The turret of a robot arm turns on the base and carries the shoulder. Datum: the turning axis at floor level; sizes in mm.

- Below: gear housing Ø380, seat 210 high; twelve M10 on Ø346 at ±12, 44, 74, 106, 126 and 145° from the rear.
- Shoulder axis: 160 forward, 640 high. Two reducers face each other: pilots Ø160; flanges Ø190 × 16, seated 97 from the middle plane; twelve M8 each on Ø175.
- Between them swings an arm 122 wide. It must stop 142° forward and 72° back from upright, on two buffers Ø50 × 40 with M10 studs; the back one meets a lug on the arm's side, 93 from the middle plane. A 130 square motor stands 117 forward.
- Stop: a pin at the base's front, 211 from the axis, Ø36 over its sleeve, 166 to 192 high. It must end the turn just past ±170°, and be drawn upward without lifting the turret.
- Loads: 2,000 N m tilting, 1,850 N m turning.
- Also bolted on: motor adapters Ø222 over the reducer flanges; a cover at the rear, 292 high, by four M5 on Ø474; a cable guide on one cheek's inner face, by two M5; fork-lift brackets, by four M10 a side.
- Cables pass inside; splashes.
- 200 a year.

The load path runs from two reducer seats high up into one ring of screws below. I make it as two hollow cheeks on a round skirt, in one cored sand casting of ductile iron, parted in the arm's middle plane. Walls are about 6 mm, and the cheeks widen into boxes 360 mm across, which also house the cables.

The cheeks stand 134 mm apart, 6 mm clear of the arm on each side. Both reducer pilots and seats are finished in line in one set-up, so the two drives share an axis. The cheeks' outer faces are milled at 110 mm, 3 mm short of the reducer flanges, so that whatever is bolted on bears on the reducer alone.

A 24 mm wide dog under the rear of the skirt meets the pin's sleeve about 172° from the middle. Two Ø44 windows, 20° to either side of it, let the pin be seen and drawn from above.

The model, in FreeCAD:

```python
"""Turret."""

import math
import FreeCAD as App
import Part
from FreeCAD import Vector


class Hub(tuple):
    """A circle (x, y, r) that an outline wraps; a plain (x, y, r) is a rounded corner."""


def pos(x=0, y=0, z=0):
    return App.Placement(Vector(x, y, z), App.Rotation())


def rot(x, y, z):
    turn = App.Rotation(Vector(1, 0, 0), x) * App.Rotation(Vector(0, 1, 0), y) * App.Rotation(Vector(0, 0, 1), z)
    return App.Placement(Vector(0, 0, 0), turn)


SHOULDER_X, SHOULDER_Z = -160, 640
TAIL_DROP = 16  # degrees that turn the second drive's gauge hole, CHEEK_ZERO, down about the shoulder axis
LEAN_STOPS = (-142, 72)
STOCK = 3  # machining allowance on castings
DRAFT = 1.5
SPOT = 2
LEAD = 0.5  # lead-in chamfer
TOOLING_D = 9  # holes by which a casting is screwed to the mill's plate
ZERO_D = 6.02  # two such holes line up at each axis's zero, and a 6 mm gauge pin sets its encoder
M = {5: (0.8, 4.2), 8: (1.25, 6.8), 10: (1.5, 8.5)}  # pitch, drill
GUIDE_WALL = 2
UP, DOWN, FRONT, REAR, NEAR = pos(), rot(180, 0, 0), rot(0, -90, 0), rot(0, 90, 0), rot(90, 0, 0)
FAR = rot(0, 0, 180) * NEAR
SHOULDER = pos(SHOULDER_X, 0, SHOULDER_Z)


def on(side, level, u=0, v=0):
    """The place u, v on a face that looks toward side and lies level away from the origin."""
    return side * pos(u, v, level)


def polar(r, angle):
    return r * math.cos(math.radians(angle)), r * math.sin(math.radians(angle))


def evenly(count, start=0):
    return [start + 360 * k / count for k in range(count)]


def ring(at, circle, angles):
    return [at * pos(*polar(circle / 2, a)) for a in angles]


def places_on(at, points):
    return [at * pos(*p) for p in points]


def sunk(places, depth):
    return [at * pos(0, 0, -depth) for at in places]


BUFFER_D = 50
BUFFER_STUD = 16
SHOULDER_BUFFER_H = 40
TURN_ZERO = (0, 209)
TURN_DOG_Z = 170
HOUSING_D, HOUSING_T, HOUSING_TOP = 380, 15, 210  # gear housing under the turret
HOUSING_BOLTS = ring(on(DOWN, HOUSING_T - HOUSING_TOP - SPOT), 346, [a * s for a in (12, 44, 74, 106, 126, 145) for s in (1, -1)])
SKIRT_D, SKIRT_Z, SKIRT_TOP, FLOOR_Z, TURRET_WALL = 500, 168, 210, 226, 6
CHEEK_IN, CHEEK_OUT, SIDE_Y, CHEEK_R = 67, 112, 180, 120
CHEEK = [(-232, 200, 24), (178, 200, 24), (178, 312, 40), (100, 468, 60), (30, 524, 120), Hub((SHOULDER_X, SHOULDER_Z, CHEEK_R))]
SIDE = {96: [(-222, 196, 24), (170, 196, 24), (168, 312, 40), (90, 464, 40), (12, 534, 40), (-260, 534, 30), (-234, 295, 60)],
        136: [(-205, 196, 24), (168, 196, 24), (158, 312, 40), (80, 456, 40), (26, 486, 40), (-254, 484, 30), (-228, 295, 60)],
        SIDE_Y: [(-170, 196, 24), (166, 196, 24), (146, 312, 40), (70, 444, 40), (36, 470, 40), (-246, 466, 30), (-218, 295, 60)]}
LUG_HOLE, LUG_Y, LUG_TOP = (-116, 772), 98, 788
LIFTING_LUG = [(-205, 720, 8), (-72, 700, 8), (-94, 750, 10), (-80, 770, 8), (-96, LUG_TOP, 10), (-182, LUG_TOP, 10)]
LUG_SCREW, LUG_SEAT_D = on(UP, LUG_TOP - 2 * SPOT, -128, -82), 18  # a spot face in the lug's drafted top
CHEEK_EAR, CHEEK_EAR_Y = (26, 661), 92
ARM_FRONT, ARM_BACK, FRONT_STRIKE, BACK_STRIKE, BACK_STOP_Y = -113, 21, 302, 210, 93  # the lower arm's faces, and where they meet the buffers
FRONT_STOP = SHOULDER * rot(0, LEAN_STOPS[0], 0) * pos(ARM_FRONT - SHOULDER_BUFFER_H, 0, FRONT_STRIKE) * REAR
BACK_STOP = SHOULDER * rot(0, LEAN_STOPS[1], 0) * pos(ARM_BACK, 0, BACK_STRIKE) * rot(0, 0, DRAFT) * pos(SHOULDER_BUFFER_H, BACK_STOP_Y, 0) * FRONT
ARM_ZERO, CRANK_ZERO = pos(0, 0, 132), pos(140, 0, -38)
CHEEK_ZERO = SHOULDER * rot(0, TAIL_DROP, 0) * CRANK_ZERO
RIM_Z = 292
RIM_X = 180
RIM_CIRCLE, RIM_ANGLES, RIM_LUG_W, RIM_LUG_H = 474, (-33, -11, 11, 33), 13, 17  # short lugs inside the rim take the cover's screws
RIM_SCREWS = ring(on(UP, RIM_Z), RIM_CIRCLE, RIM_ANGLES)
SIDE_BOSSES, SIDE_BOSS_H, SIDE_TAP = [(x, z) for x in (-104, 48) for z in (334, 419)], 2, (-104, 365)  # for fork-lift brackets
BRACKET_HOLES = [(x, z) for x in (-74, 44) for z in (243, 286)]
STOP_WINDOWS, STOP_WINDOW_D = ring(UP, 428, (-20, 20)), 44
CASE_D = 160
CASE_FLANGE_D = 190
CASE_FLANGE = (97, 113)
CASE_CIRCLE, CASE_ANGLES = 175, evenly(12)
ADAPTER_D = 222
CHEEK_FACE, CHEEK_FACE_D = CASE_FLANGE[1] - 3, ADAPTER_D + 6  # faced back, so that the adapter bears on the reducer alone
HORN = SHOULDER * rot(0, 25, 0)
HORN_WAY = (11, 22)
HORN_BEND_X = 107
HORN_BEND_R = 30
HORN_X = HORN_BEND_X + HORN_BEND_R
HORN_SCREWS = places_on(on(FAR, -CHEEK_IN, -HORN_X), [(0, -23), (0, 23)])


def placed(at, shape):
    return shape.transformed(at.toMatrix())


def at_each(places, tool):
    return [placed(at, tool) for at in places]


def loop(items, inset=0, z=0):
    """A wire of straight lines, rounded corners and hubs, given anticlockwise."""
    def tangents(circles):
        runs = []
        for (a, ra), (b, rb) in zip(circles, circles[1:] + circles[:1]):
            angle = math.atan2(b.y - a.y, b.x - a.x) - math.asin((rb - ra) / (b - a).Length)
            out = Vector(math.sin(angle), -math.cos(angle), 0)
            runs.append((a + out * ra, b + out * rb))
        return runs

    runs = tangents([(Vector(p[0], p[1], z), p[2] if isinstance(p, Hub) else 0) for p in items])
    circles = []
    for k, item in enumerate(items):
        centre, r = Vector(item[0], item[1], z), item[2]
        if not isinstance(item, Hub):
            a, b = [(q - p).normalize() for p, q in (runs[k - 1], runs[k])]
            centre = centre + (b - a).normalize() * (r / math.cos(a.getAngle(b) / 2))
            r = math.copysign(r, a.cross(b).z)
        circles.append((centre, r - inset))
    runs, edges = tangents(circles), []
    for k, (start, end) in enumerate(runs):
        centre, r = circles[k]
        before = runs[k - 1][1]
        chord = start - before
        middle = centre + Vector(chord.y, -chord.x, 0).normalize() * r
        edges += [Part.Arc(before, middle, start).toShape(), Part.LineSegment(start, end).toShape()]
    return Part.Wire(edges)


def outline(items):
    return Part.Face(loop(items))


def oblong(x0, x1, y0, y1, r):
    return outline([(x0, y0, r), (x1, y0, r), (x1, y1, r), (x0, y1, r)])


def corners(profile):
    """The points of a turned profile of (diameter, z); a third number chamfers that corner."""
    points = []
    for k, (d, z, *chamfered) in enumerate(profile):
        if chamfered:
            for d1, z1, *_ in (profile[k - 1], profile[(k + 1) % len(profile)]):
                share = chamfered[0] / math.hypot((d1 - d) / 2, z1 - z)
                points.append((d + (d1 - d) * share, z + (z1 - z) * share))
        else:
            points.append((d, z))
    return points


def turned(profile):
    points = [Vector(d / 2, 0, z) for d, z in corners(profile)]
    return Part.Face(Part.makePolygon(points + points[:1])).revolve(Vector(0, 0, 0), Vector(0, 0, 1), 360)


def rod(d, z0, z1):
    return Part.makeCylinder(d / 2, z1 - z0, Vector(0, 0, z0))


def block(x0, x1, y0, y1, z0, z1):
    return Part.makeBox(x1 - x0, y1 - y0, z1 - z0, Vector(x0, y0, z0))


def prism(face, z0, z1):
    return face.translated(Vector(0, 0, z0)).extrude(Vector(0, 0, z1 - z0))


def round_top(solid, top, r):
    return solid.makeFillet(r, [e for e in solid.Edges if e.CenterOfMass.z > top - 0.01])


def slab(items, z0, z1, edge=0, draft=DRAFT):
    """A drafted extrusion with its top edge rounded."""
    inset = (z1 - z0) * math.tan(math.radians(draft))
    solid = Part.makeLoft([loop(items, 0, z0), loop(items, inset, z1)], True, True)
    return round_top(solid, z1, edge) if edge else solid


def both_sides(half):
    """A shape built along z from the parting, stood on both sides of the arm's middle plane."""
    return [placed(NEAR, half), placed(NEAR, half.mirror(Vector(0, 0, 0), Vector(0, 0, 1)))]


def across(face, near, far):
    """A straight prism through the arm's middle plane."""
    return placed(NEAR, prism(face, -far, near))


def point_of(d):
    """Height of a 140 degree drill point."""
    return d / 2 * math.tan(math.radians(20))


def drilled(places, d, depth, above=0):
    return at_each(places, rod(d, -depth, above))


def tapped(places, m, depth, through=False, above=0):
    if through:
        return at_each(places, rod(m, -depth, above))
    pitch, d = M[m]
    deep = depth + 2 * pitch
    return at_each(places, turned([(0, above), (m, above), (m, -depth), (d, -depth), (d, -deep), (0, -deep - point_of(d))]))


def bored(at, d, depth, above=0):
    """A fitting bore with its lead-in."""
    return placed(at, turned([(0, above + 1), (d + 2 * LEAD, above + 1), (d + 2 * LEAD, above), (d, above - LEAD), (d, -depth), (0, -depth)]))


def faced(at, d, stock=STOCK + 1):
    return placed(at, rod(d, 0, stock))


def zero_hole(at, depth):
    return placed(at, turned([(0, 0), (ZERO_D, 0), (ZERO_D, -depth), (0, -depth - point_of(ZERO_D))]))


def buffer_seat(at):
    """The end of a core that leaves a flat seat without draft."""
    half = BUFFER_D / 2 + 4
    return placed(at, block(-half, half, -half, half, 0, 20))


def horn_section(more):
    thick, wide = HORN_WAY
    w, h = thick + 2 * more, wide + 2 * more
    return oblong(-w / 2, w / 2, -h / 2, h / 2, 5 + more)


def turret_casting():
    """The pattern's body less the rooms that the cores leave."""
    wall, inner = TURRET_WALL, CHEEK_IN + TURRET_WALL
    side = Part.makeLoft([loop(points, 0, y) for y, points in SIDE.items()], True, True)
    side = round_top(side, SIDE_Y, 12)
    web = [(-207, 215, 2), (-197, 215, 2), (-197, 356, 4), (-207, 356, 4)]
    stop = slab([(-246, 200, 4), (-198, 200, 4), (-198, 336, 4), (-207, 336, 5), (-246, 286, 6)], 0, 27, 2)
    back_stop = slab([(-62, 640, 3), (-14, 528, 3), (60, 640, 3)], CHEEK_IN - 1, CHEEK_IN + 8)
    back_seat = slab([(-86, 659, 3), (-76, 616, 10), (-22, 524, 4), (-8, 532, 4), (-50, 612, 10), (-28, 630, 3), (-32, 642, 3)], CHEEK_IN - 1, BACK_STOP_Y + 26)
    rim_lug = oblong((RIM_CIRCLE - RIM_LUG_W) / 2, SKIRT_D / 2 + wall, -RIM_LUG_W / 2, RIM_LUG_W / 2, 6)

    # the skirt, which stands up to the rim at the front
    skirt = [(0, SKIRT_Z - 6), (SKIRT_D, SKIRT_Z - 6), (SKIRT_D, SKIRT_TOP, 3), (HOUSING_D + 10, SKIRT_TOP + 5), (0, SKIRT_TOP + 5)]
    (d0, h0), (d1, h1), *top = corners(skirt)[2:]
    over = 2 * d0 - d1
    crown = turned([(over, 2 * h0 - h1), (d1, h1), *top, (0, RIM_Z + 8), (over, RIM_Z + 8)])
    crown = crown.cut(prism(outline([(140, -SIDE_Y + 6, 2), (300, -SIDE_Y + 14, 2), (300, SIDE_Y - 14, 2), (140, SIDE_Y - 6, 2)]), 0, 400))
    body = rod(SKIRT_D, SKIRT_Z - 6, RIM_Z + 6).cut(crown)

    body = body.fuse(both_sides(slab(CHEEK, 0, CHEEK_OUT, 16)))
    body = body.fuse(both_sides(side))
    body = body.fuse(both_sides(slab(LIFTING_LUG, 0, LUG_Y, 4)))
    notch = [(137, 762, 3), (147, 762, 3), (147, LUG_TOP + 5, 3), (137, LUG_TOP + 5, 3)]
    body = body.cut(placed(on(FAR, -LUG_Y - 1), slab(notch, 0, 7, draft=10)))
    body = body.fuse(placed(NEAR, slab([Hub((-70, 620, 42)), Hub((*CHEEK_EAR, 21))], 0, CHEEK_EAR_Y, 4)))
    body = body.fuse([placed(FAR, back_stop), placed(FAR, back_seat)])
    body = body.fuse(both_sides(stop))
    boss_h = SIDE_BOSS_H + 3
    boss_top = 20 - boss_h * math.tan(math.radians(20))
    body = body.fuse([boss for x, z in SIDE_BOSSES for boss in both_sides(Part.makeCone(20, boss_top, boss_h, Vector(x, z, SIDE_Y - 3)))])
    body = body.fuse(placed(NEAR, slab([(-180, 219, 3), (-136, 243, 4), (-94, 240, 4), (-94, 299, 4), (-176, 299, 4), (-176, 274, 4), (-209, 274, 4)], 110, SIDE_Y + 4)))
    body = body.removeSplitter()

    gap = block(-330, RIM_X + 18, -CHEEK_IN, CHEEK_IN, FLOOR_Z, 830)
    gap = gap.fuse(block(RIM_X, 290, -SIDE_Y - 20, SIDE_Y + 20, RIM_Z, RIM_Z + 40))
    inside_rim = placed(rot(0, 0, 180), rod(SKIRT_D - 2 * wall, SKIRT_TOP + 1, RIM_Z + 9).cut(rod(HOUSING_D + 26, 0, FLOOR_Z)))
    gap = gap.fuse(inside_rim.common(block(RIM_X, 300, 14 - SIDE_Y, SIDE_Y - 14, 0, 400)))
    gap = gap.cut(at_each([rot(0, 0, a) for a in RIM_ANGLES], prism(rim_lug, RIM_Z - RIM_LUG_H, RIM_Z)))
    gap = gap.cut(across(outline(web), 80, 80))
    gap = gap.cut(both_sides(stop))
    gap = gap.fuse([buffer_seat(at) for at in (FRONT_STOP, BACK_STOP)])
    gap = gap.fuse(placed(NEAR * pos(SHOULDER_X, SHOULDER_Z), rod(CASE_D - 2 * STOCK, -160, 160)))
    gap = gap.fuse(placed(SHOULDER * NEAR, rod(220, -89, 89).cut(rod(194, -89, 89)).common(block(-120, 120, 32, 120, -99, 99))))  # lightens the hubs
    gap = gap.fuse(placed(HORN * on(NEAR, CHEEK_IN, HORN_X), prism(horn_section(GUIDE_WALL + 3.5), -1, wall + 1)))
    gap = gap.removeSplitter()

    under = turned([(0, 120), (SKIRT_D + 40, 120), (SKIRT_D + 40, SKIRT_Z), (SKIRT_D - 2 * wall - 2, SKIRT_Z), (SKIRT_D - 2 * wall - 2, SKIRT_TOP - 7, 5), (HOUSING_D + 14, SKIRT_TOP - 5), (HOUSING_D + 12, SKIRT_TOP - 7),
                    (HOUSING_D - 2 * STOCK, SKIRT_TOP - 7), (HOUSING_D - 2 * STOCK, SKIRT_TOP - STOCK), (316, SKIRT_TOP - STOCK), (316, FLOOR_Z + 1), (0, FLOOR_Z + 1)])
    under = under.fuse(prism(oblong(-189, -100, -CHEEK_IN + 0.5, CHEEK_IN - 0.5, 6), 190, FLOOR_Z + 1))
    under = under.cut(prism(oblong(193, SKIRT_D / 2, -12, 12, 4), TURN_DOG_Z, SKIRT_TOP))  # the dog of the turning stop, and its root
    root = turned([(394, 197), (464, 197, 6), (464, TURN_DOG_Z), (SKIRT_D, TURN_DOG_Z), (SKIRT_D, SKIRT_TOP), (394, SKIRT_TOP)])
    under = under.cut(root.common(block(0, SKIRT_D, -40, 40, 0, SKIRT_TOP)))
    under = under.fuse(at_each(STOP_WINDOWS, rod(STOP_WINDOW_D, SKIRT_TOP - 12, FLOOR_Z + 1)))
    under = under.removeSplitter()

    rows = [loop(SIDE[row], wall + more, y) for y, row, more in ((inner, 96, 0), (98, 96, 1), (132, 136, 1), (SIDE_Y - wall, SIDE_Y, 0))]
    hollow = Part.makeLoft(rows, True, True)
    hollow = hollow.fuse(prism(outline([(-248, 480, 9), (44, 480, 9), (-52, 660, 9), (-268, 620, 9)]), inner, CHEEK_OUT - wall - 4))
    hollow = hollow.cut(placed(pos(SHOULDER_X, SHOULDER_Z) * rot(0, 0, 90), rod(CASE_FLANGE_D + 16, 0, 200)))
    hollow = hollow.cut(block(-300, 300, 100, FLOOR_Z, 0, 200))
    hollow = hollow.cut(at_each(places_on(UP, SIDE_BOSSES), rod(26, SIDE_Y - 18, SIDE_Y)))
    hollow = hollow.fuse(prism(outline([(-110, 246, 24), (132, 246, 24), (132, 320, 24), (70, 440, 24), (-110, 440, 24)]), CHEEK_IN - 20, inner + 5))
    hollow = hollow.fuse(prism(oblong(-190, -54, 452, 530, 20), 128, SIDE_Y + 30))  # the scoop for the motor's leads
    near, far = both_sides(hollow.removeSplitter())
    far = far.cut(placed(CHEEK_ZERO * FAR, rod(16, 0, CHEEK_OUT)))

    for room in (gap, under, near, far):
        body = body.cut(room)
    return body.removeSplitter()


def make_turret():
    turret = turret_casting()
    turret = turret.cut(bored(on(DOWN, -HOUSING_TOP), HOUSING_D, 0, above=7))
    turret = turret.cut(tapped(sunk(HOUSING_BOLTS, HOUSING_T - SPOT), 10, FLOOR_Z - HOUSING_TOP + 1, through=True))
    for side in (NEAR, FAR):
        seat = SHOULDER * on(side, CASE_FLANGE[0])
        turret = turret.cut(faced(SHOULDER * on(side, CHEEK_FACE) * rot(0, 0, 90), CHEEK_FACE_D))
        turret = turret.cut(drilled([seat], CASE_FLANGE_D + 2, 0, above=20))
        turret = turret.cut(bored(seat, CASE_D, CASE_FLANGE[0] - CHEEK_IN + 1))
        turret = turret.cut(tapped(ring(seat, CASE_CIRCLE, CASE_ANGLES), 8, 20))
    bosses = places_on(on(NEAR, SIDE_Y + SIDE_BOSS_H), SIDE_BOSSES) + places_on(on(FAR, SIDE_Y + SIDE_BOSS_H), [(-x, z) for x, z in SIDE_BOSSES])
    turret = turret.cut(tapped(bosses, 10, 21, through=True))
    turret = turret.cut(tapped(places_on(on(NEAR, SIDE_Y), BRACKET_HOLES), 6, TURRET_WALL + 1, through=True))
    turret = turret.cut(tapped([on(NEAR, SIDE_Y, *SIDE_TAP)], 5, TURRET_WALL + 1, through=True))
    turret = turret.cut(tapped([on(NEAR, CHEEK_EAR_Y, *CHEEK_EAR)], 8, CHEEK_EAR_Y - CHEEK_IN, through=True))
    turret = turret.cut(faced(LUG_SCREW, LUG_SEAT_D))
    turret = turret.cut(tapped([LUG_SCREW], 8, 13))
    turret = turret.cut(tapped([FRONT_STOP, BACK_STOP], 10, BUFFER_STUD + 3, above=1))
    turret = turret.cut(zero_hole(SHOULDER * ARM_ZERO * on(FAR, LUG_Y), LUG_Y - CHEEK_IN))
    turret = turret.cut(zero_hole(CHEEK_ZERO * on(FAR, CHEEK_OUT), CHEEK_OUT - CHEEK_IN))
    turret = turret.cut(zero_hole(on(UP, SKIRT_TOP + 5, *TURN_ZERO), 14))
    turret = turret.cut(tapped(RIM_SCREWS, 5, 10))
    turret = turret.cut(drilled([on(NEAR, LUG_Y, *LUG_HOLE)], TOOLING_D, 2 * LUG_Y))
    turret = turret.cut(tapped([HORN * at for at in HORN_SCREWS], 5, TURRET_WALL, through=True))
    return turret.removeSplitter()


result = make_turret()
Part.show(result)
```
